Background: a 20 mm shaft crosses a vehicle frame and drives a chain at each end. Its bearing units bolt to the outside of two frame walls that are only 6 mm thick. This part gives each unit something to bolt to.

Requirements, from the shaft's axis:
- Bearing unit: flange 8 mm thick, two M8 x 16 screws, 35.5 ahead and 35.5 behind at axis height.
- The shaft is lowered in from above through a slot in the wall, 24 wide and open at the top. This part must let it pass.
- The wall's upper edge is 49 above.
- Load: up to 2 kN from the chain, lengthwise.
- It becomes part of a welded, painted frame. 400 a year.

Thread depth sets the thickness. The M8 screws come 8 mm out of the flange, and the 6 mm wall alone would waste some of that, so the pad is 10 mm thick and takes all of it. It is S355, which welds well, laser cut, drilled and tapped.

The outline is 93 x 42. It goes 11 mm past each screw's axis lengthwise, which leaves 7 mm of metal beside the thread. A slot 24 wide runs from the shaft's axis out through the top edge and matches the wall's, so the shaft drops in with 2 mm to spare on each side. Below the slot 14 mm of plate still joins the two halves, so the pad is handled and welded as one piece and both threads keep their spacing.

The part in CadQuery (millimetres):

```python
"""Bearing pad, drawn flat: X points to the vehicle's rear, Y points up, and Z is the thickness.

The origin is the vehicle's, so the shaft's axis lies at X = SHAFT_Y, Y = SHAFT_Z."""

import cadquery as cq

WALL_TOP = 177
PAD_T = 10
SHAFT_Y = -523
SHAFT_Z = 128
SHAFT_D = 20
FLANGE_BOLTS = 35.5


def shaft_notch():
    """The cross shaft is lowered into the walls from above."""
    width = SHAFT_D + 4
    top = WALL_TOP + 20
    return (
        cq.Workplane("XY")
        .center(SHAFT_Y, (SHAFT_Z + top) / 2)
        .slot2D(top - SHAFT_Z + width, width, 90)
        .extrude(PAD_T)
    )


pad = (
    cq.Workplane("XY")
    .center(SHAFT_Y, SHAFT_Z + (16 - 26) / 2)
    .rect(2 * (FLANGE_BOLTS + 11), 26 + 16)
    .extrude(PAD_T)
    .edges("|Z")
    .fillet(4)
    .cut(shaft_notch())
    .faces(">Z")
    .workplane(origin=(SHAFT_Y, SHAFT_Z, PAD_T))
    .pushPoints([(j * FLANGE_BOLTS, 0) for j in (-1, 1)])
    .hole(8)
)

result = pad
```
